- Inner frame of a servo: carries motor, sensor and the gears' lower ends. 20,000 a year.
- Datum: case centre, z from the floor. Rests on the case band at z = 9.6, inside a 38.5 × 18.3 cover that presses its corners at z = 11.6.
- Four 2 mm case screws, 35.6 × 15.3 apart, pass its corners. The band holds the motor in a 16.15 mm cradle with a 1 mm wall; beside that it is open, 17.2 wide, as far as x = 19.25, but for lugs round the two screws there, which fill its corners from x = 15.6 and y = ±5.45 outwards.
- Motor 16 mm across, face z = 16 at (−10.25, 0); 4 mm boss; two M1.6 threads on radius 5, at 120° and 240°.
- Bushes for 2.5 mm seats: (2.04, 2.89), top z = 11.6, 2.2 long; (−4.70, 3.06) and (−6.16, −3.53), top z = 17.2, 1.2 long.
- Output bearing 8 × 12 × 2.5 at (11.2, 0), underside z = 11.8; inner ring stands still; 175 N.
- Sensor below it: 10 × 9.4, top z = 10.2, 5 mm pilot, two 1.4 mm screws 13.2 apart across the case, through ears with their top at z = 8.4.
- Cover's locating hole (2.5, −6) and slot (−16, 0), both 2.5 wide.
- Seats within 0.03; moulds hold 0.1.
- A gear wheel turns over the motor at z = 17.5.

Two levels are needed: a floor beside the motor and a roof over it. One PA6-GF30 moulding gives both, a 2 mm floor and a hood 17.7 mm across that ends at z = 17.2, 0.3 mm under the passing wheel.

The hood's top is only 1.2 mm thick, as long as its bushes. The motor's face closes the seats from behind, so they need no floor of their own. The third bush is longer, and a boss under the floor makes room for it.

The output bearing sits on a 7.98 mm boss, hollow for the sensor's pilot. Its wall is still about 1.5 mm. A small shoulder keeps the bearing's outer ring off the floor. Above the sensor the floor thins to 1.25 mm.

The mould cannot hold 0.03 mm, so bush seats, boss, the bores for the motor's and sensor's pilots and the two 2.48 mm pegs carry 0.15 mm of stock and are milled in one set-up. A 0.6 mm lip locates the deck in the band.

The part in CadQuery (millimetres):

```python
"""Gear deck. A thick floor under the output gear, and a hood over the motor that carries the fast gears. Drawn finished, with stock at 0; the moulding has stock = 0.15, left for milling"""

from math import acos, atan2, cos, degrees, dist, radians, sin
import cadquery as cq

CASE_L, CASE_W = 40.5, 20.3
WALL, DRAFT, FIT = 1.0, 0.5, 0.05
UPPER_SEAM = 9.6
SCREW_PITCH = (35.6, 15.3)
SCREW_HOLE = 2.3
POST_R = 1.9
LEAD_IN = 0.3
FLOOR_PEG_AT = (2.5, -6.0)
HOOD_PEG_AT = (-16.0, 0.0)
PEG_D = 2.5
PEG_H = 2.5
DECK_FIT = 0.1
MESHES = ((0.3, 8, 28), (0.3, 9, 36), (0.3, 9, 36), (0.4, 10, 38))
CENTRES = [module * (pinion + wheel) / 2 for module, pinion, wheel in MESHES]
OUTPUT_AT, MOTOR_AT = (11.2, 0.0), (-10.25, 0.0)
THIRD_BEARING, SECOND_BEARING = 162.5, 178.5  # directions from each axis to the one before it


def polar(radius, angle, centre=(0, 0)):
    return centre[0] + radius * cos(radians(angle)), centre[1] + radius * sin(radians(angle))


def direction(start, end):
    return degrees(atan2(end[1] - start[1], end[0] - start[0]))


THIRD_AT = polar(CENTRES[3], THIRD_BEARING, OUTPUT_AT)
SECOND_AT = polar(CENTRES[2], SECOND_BEARING, THIRD_AT)
SPAN = dist(MOTOR_AT, SECOND_AT)
STAGGER = degrees(acos((CENTRES[0] ** 2 + SPAN**2 - CENTRES[1] ** 2) / (2 * CENTRES[0] * SPAN)))
FIRST_AT = polar(CENTRES[0], direction(MOTOR_AT, SECOND_AT) - STAGGER, MOTOR_AT)
DECK_TOP = 11.6
HOOD_TOP = 17.2
END_PLAY = 0.1
BUSH_D = 2.5
BUSH_CHAMFER = 0.1
LONG_BUSH = 2.2
SHORT_BUSH = 1.2
SLIP = 0.02
OUTPUT_Z = 11.8
LOWER_BEARING = (8.0, 12.0, 2.5)  # MR128: 175 of 274 N
LOWER_BOSS_D = LOWER_BEARING[0] - SLIP
RING_T = 0.5
MOTOR_D = 16.0
MOTOR_FACE = HOOD_TOP - SHORT_BUSH
MOTOR_BOSS_D = 4.0
MOTOR_SCREW_R = 5.0
MOTOR_SCREW_ANGLES = (120, 240)
MOTOR_SCREW_HOLE = 1.8
POT_SCREW_PILOT = 1.15
CRADLE_D, HOOD_D = 16.15, 17.7  # heat-sink paste fills the gap between motor and cradle
LIP_H, LIP_T, LIP_FIT = 0.6, 0.8, 0.1
POT_L = 10.0
POT_W = 9.4
POT_R = 1.5
POT_TOP = 10.2
POT_ROOM = 0.15
POT_EAR_Z, POT_EAR_T, POT_SCREW_PITCH, POT_BOSS_D = 7.6, 0.8, 13.2, 3.5
POT_PILOT_D = 5.0
LEDGE = 0.55
LUG_R = 2.2
LUG_CORNER_R = 1.0
POCKET_R = 1.6


def level(z):
    return cq.Workplane("XY", origin=(0, 0, z))


def corner_sketch(reach, radius):
    """Four blocks that fill the case's corners and stand reach inside the screws."""
    return (
        cq.Sketch()
        .rarray(SCREW_PITCH[0] + 2 * reach, SCREW_PITCH[1] + 2 * reach, 2, 2)
        .rect(4 * reach, 4 * reach)
        .reset()
        .vertices()
        .fillet(radius)
        .reset()
    )


def bay_sketch(inset=0.0):
    """The electronics bay, right through the middle case."""
    start, end = MOTOR_AT[0], CASE_L / 2 - WALL - inset
    side = CASE_W / 2 - WALL - LEDGE - inset
    return (
        cq.Sketch()
        .push([((start + end) / 2, 0)])
        .rect(end - start, 2 * side)
        .reset()
        .face(corner_sketch(LUG_R + inset, LUG_CORNER_R + inset), mode="s")
        .push([MOTOR_AT])
        .circle(CRADLE_D / 2 + WALL + inset, mode="s")
        .reset()
        .vertices("<Y or >Y or >X")
        .fillet(POCKET_R - inset)
        .reset()
    )


def make_seat(diameter, depth, lead_in, stock):
    """The room of a blind seat, from its chamfered mouth at the origin up."""
    radius = diameter / 2
    return (
        cq.Workplane("XZ")
        .polyline([(0, 0), (radius + lead_in, 0), (radius - stock, lead_in + stock), (radius - stock, depth - stock), (0, depth - stock)])
        .close()
        .revolve(360, (0, 0, 0), (0, 1, 0))
    )


def make_spigot(diameter, height, stock):
    """A peg or boss with a lead-in at its top."""
    return cq.Workplane("XY").circle(diameter / 2 + stock).extrude(height).faces(">Z").edges().chamfer(LEAD_IN + stock)


stock = 0.0

floor = (
    cq.Sketch()
    .rect(CASE_L - 2 * (WALL + DECK_FIT), CASE_W - 2 * (WALL + DECK_FIT))
    .face(corner_sketch(SCREW_HOLE / 2, SCREW_HOLE / 2), mode="s")
)
hood = (
    cq.Sketch()
    .push([MOTOR_AT])
    .circle(HOOD_D / 2)
    .reset()
    .face(corner_sketch(POST_R + DECK_FIT, POST_R + DECK_FIT), mode="s")
)
deck = level(UPPER_SEAM).placeSketch(floor).extrude(DECK_TOP - UPPER_SEAM, taper=DRAFT)
deck = deck.union(level(DECK_TOP).placeSketch(hood).extrude(HOOD_TOP - DECK_TOP, taper=DRAFT))

# lip into the middle case, and the hollows for sensor and motor
lip = bay_sketch(LIP_FIT).face(bay_sketch(LIP_FIT + LIP_T), mode="s")
deck = deck.union(level(UPPER_SEAM).placeSketch(lip).extrude(-LIP_H))
deck = deck.cut(
    level(UPPER_SEAM)
    .center(*OUTPUT_AT)
    .rect(POT_L + 2 * POT_ROOM, POT_W + 2 * POT_ROOM)
    .extrude(POT_TOP + POT_ROOM - UPPER_SEAM)
    .edges("|Z")
    .fillet(POT_R + POT_ROOM)
)
deck = deck.cut(level(MOTOR_FACE).center(*MOTOR_AT).circle(MOTOR_D / 2 + FIT).extrude(UPPER_SEAM - MOTOR_FACE, taper=-DRAFT))
deck = deck.cut(make_seat(MOTOR_BOSS_D + SLIP, SHORT_BUSH + stock, LEAD_IN, stock).translate((*MOTOR_AT, MOTOR_FACE)))
deck = deck.cut(
    level(MOTOR_FACE)
    .pushPoints([polar(MOTOR_SCREW_R, angle, MOTOR_AT) for angle in MOTOR_SCREW_ANGLES])
    .circle(MOTOR_SCREW_HOLE / 2)
    .extrude(HOOD_TOP - MOTOR_FACE)
)

# seats of the bushes: the motor's face backs the two in the hood, and a boss under the floor the third
deck = deck.union(level(DECK_TOP - LONG_BUSH - WALL).center(*THIRD_AT).circle(BUSH_D / 2 + WALL).extrude(LONG_BUSH + WALL))
for at, z, depth in ((FIRST_AT, HOOD_TOP, SHORT_BUSH + stock), (SECOND_AT, HOOD_TOP, SHORT_BUSH + stock), (THIRD_AT, DECK_TOP, LONG_BUSH)):
    seat = make_seat(BUSH_D, depth, BUSH_CHAMFER, stock)
    deck = deck.cut(seat.rotate((0, 0, 0), (1, 0, 0), 180).translate((*at, z)))
for at in ((*FLOOR_PEG_AT, DECK_TOP), (*HOOD_PEG_AT, HOOD_TOP)):
    deck = deck.union(make_spigot(PEG_D - SLIP, PEG_H, stock).translate(at))

# hollow boss for the lower bearing, which takes the sensor's pilot
deck = deck.union(level(DECK_TOP).center(*OUTPUT_AT).circle(LOWER_BEARING[0] / 2 + RING_T).extrude(OUTPUT_Z + stock - DECK_TOP))
deck = deck.union(make_spigot(LOWER_BOSS_D, LOWER_BEARING[2] - END_PLAY, stock).translate((*OUTPUT_AT, OUTPUT_Z)))
deck = deck.cut(make_seat(POT_PILOT_D + FIT, HOOD_TOP - POT_TOP, LEAD_IN, stock).translate((*OUTPUT_AT, POT_TOP + POT_ROOM)))

# potentiometer bosses
pot_screws = [(OUTPUT_AT[0], OUTPUT_AT[1] + side * POT_SCREW_PITCH / 2) for side in (-1, 1)]
deck = deck.union(
    level(POT_EAR_Z + POT_EAR_T).pushPoints(pot_screws).circle(POT_BOSS_D / 2 - FIT).extrude(UPPER_SEAM - POT_EAR_Z - POT_EAR_T)
)
deck = deck.cut(level(POT_EAR_Z).pushPoints(pot_screws).circle(POT_SCREW_PILOT / 2).extrude(DECK_TOP - POT_EAR_Z))

result = deck
```
